Three alternator leads end in sockets, and this part holds them together, plugs them into a regulator and keeps water out. The regulator's inlet has a 15.2 mm bore, 12 mm deep, with three 3.18 mm pins on a 7 mm circle. A latch fork 1.6 mm thick, with 13.2 mm between its prongs, closes 28.5 mm from the inlet's floor. Each lead has a 4.2 mm jacket of PTFE, etched so that rubber bonds to it, and its socket is covered by a metal tube 5.2 mm across, 24 mm long, open at the front. Before it is plugged in, the finished part must pass through a 15.9 mm hole in the crankcase. It lives outdoors on a motorcycle, from −30 °C, and is wiped by engine oil when fitted. 100,000 a year.

The tubes already measure 7 + 5.2 = 12.2 mm across, so a hard shell with a separate seal would crowd the 15.9 mm hole. One rubber moulding round leads and tubes does both jobs. I use fluorocarbon rubber, which oil hardly swells. It must be a low-temperature grade, with a TR10 of −30 °C or lower: ordinary grades, with about −17 °C, are too stiff at −30 °C for the ribs to follow the bore.

The body is 14.5 mm across and 32 mm long, with 1.15 mm of rubber outside the tubes. Four ribs at the nose are 15.6 mm across. They pass the hole with 0.15 mm a side, and the inlet squeezes them 0.2 mm a side, 12% of the 1.7 mm over the tubes.

The tubes' mouths lie 1 mm behind the nose, where pins in the mould shut on their rims and keep rubber out. A groove 13 mm in diameter and 2 mm wide takes the latch, centred 28.5 mm from the nose. A thumb flat, 0.8 mm deep and 12 mm long, lies over the gap between two sockets and shows by touch how they lie.

CAD program (CadQuery, mm):

```python
"""Plug body; z = 0 is its back, and its nose, at z = 32, meets the inlet's floor."""

from math import cos, pi, radians, sin, sqrt
import cadquery as cq

LEAD_D = 4.2
CRIMPED_D = 2.9  # the strands as crimped, their section reduced by 17%
PLUG_L, PLUG_D, NOSE_D, NOSE_RIBS, NOSE_RIB, NOSE_PITCH = 32, 14.5, 15.6, 4, 1.3, 3
NOSE_AT = PLUG_L - (NOSE_RIBS - 1) * NOSE_PITCH - NOSE_RIB
FLAT_L, FLAT_DEPTH = 12, 0.8
GROOVE_D, GROOVE_AT, GROOVE_L = 13, 2.5, 2  # for the regulator's latch
PIN_R = 3.5  # radius of the circle on which the regulator's three 1/8 in pins stand
CONTACT_AT, CONTACT_L, CONTACT_T, CONTACT_BORE, CRIMP_L = 11, 19, 0.46, 3.3, 6
HOOD_D, HOOD_BORE, MOUTH_D = 5.2, 4.6, 3.5
HOOD_TO = CONTACT_L + 1
GRIP_D, GRIP_L = LEAD_D - 0.2, 4  # the jacket as the hood squeezes it


def polar(r, angle):
    return r * cos(radians(angle)), r * sin(radians(angle))


def crimped_r(outside, bore, copper):
    """Outer radius of a barrel once it is closed on so many mm2."""
    return round(sqrt((outside**2 - bore**2) / 4 + copper / pi), 2)


def hood_outline():
    """Outside, r, z: on the jacket, on the contact's crimp, clear of its fingers, the mouth."""
    crimp = crimped_r(CONTACT_BORE + 2 * CONTACT_T, CONTACT_BORE, pi * CRIMPED_D**2 / 4)
    inside = [(GRIP_D / 2, -GRIP_L), (GRIP_D / 2, 0), (crimp, 0.5), (crimp, CRIMP_L), (HOOD_BORE / 2, CRIMP_L + 1), (HOOD_BORE / 2, CONTACT_L), (MOUTH_D / 2, HOOD_TO)]
    return [(crimped_r(HOOD_D, HOOD_BORE, pi * r**2), z) for r, z in inside]


def pin(k):
    """Where lead k meets the plug's back."""
    return polar(PIN_R, 150 + 120 * k)


pins = [pin(k) for k in range(3)]
hood = (
    cq.Workplane("XZ")
    .polyline([(0, -GRIP_L), *hood_outline(), (0, HOOD_TO)])
    .close()
    .revolve(360, (0, 0), (0, 1))
)
hoods = (
    cq.Workplane("XY", origin=(0, 0, CONTACT_AT))
    .pushPoints(pins)
    .eachpoint(lambda loc: hood.val().moved(loc), True)
)
leads = cq.Workplane("XY").pushPoints(pins).circle(LEAD_D / 2).extrude(CONTACT_AT)

rib = cq.Workplane("XY").circle(NOSE_D / 2).extrude(NOSE_RIB).edges("%CIRCLE").fillet(0.6)
groove = (
    cq.Workplane("XY", origin=(0, 0, GROOVE_AT))
    .circle(PLUG_D)
    .circle(GROOVE_D / 2)
    .extrude(GROOVE_L)
    .edges(cq.selectors.RadiusNthSelector(0))
    .fillet(0.5)
)

plug = cq.Workplane("XY").circle(PLUG_D / 2).extrude(PLUG_L - 0.2).faces("<Z").edges().fillet(0.5)
for k in range(NOSE_RIBS):
    plug = plug.union(rib.translate((0, 0, NOSE_AT + k * NOSE_PITCH)))
plug = plug.cut(groove)

# Thumb flat behind the ribs, which tells how the sockets lie
flat = cq.Workplane("XY", origin=(0, PLUG_D / 2, NOSE_AT - FLAT_L / 2)).box(PLUG_D, 2 * FLAT_DEPTH, FLAT_L)
plug = plug.cut(flat).cut(leads).cut(hoods)

result = (
    plug.faces(">Z")
    .workplane(origin=(0, 0, PLUG_L))
    .pushPoints(pins)
    .cskHole(MOUTH_D + 0.5, HOOD_D, 82, PLUG_L - CONTACT_AT - HOOD_TO)  # the mould's pin shuts on the hood's rim
)
```
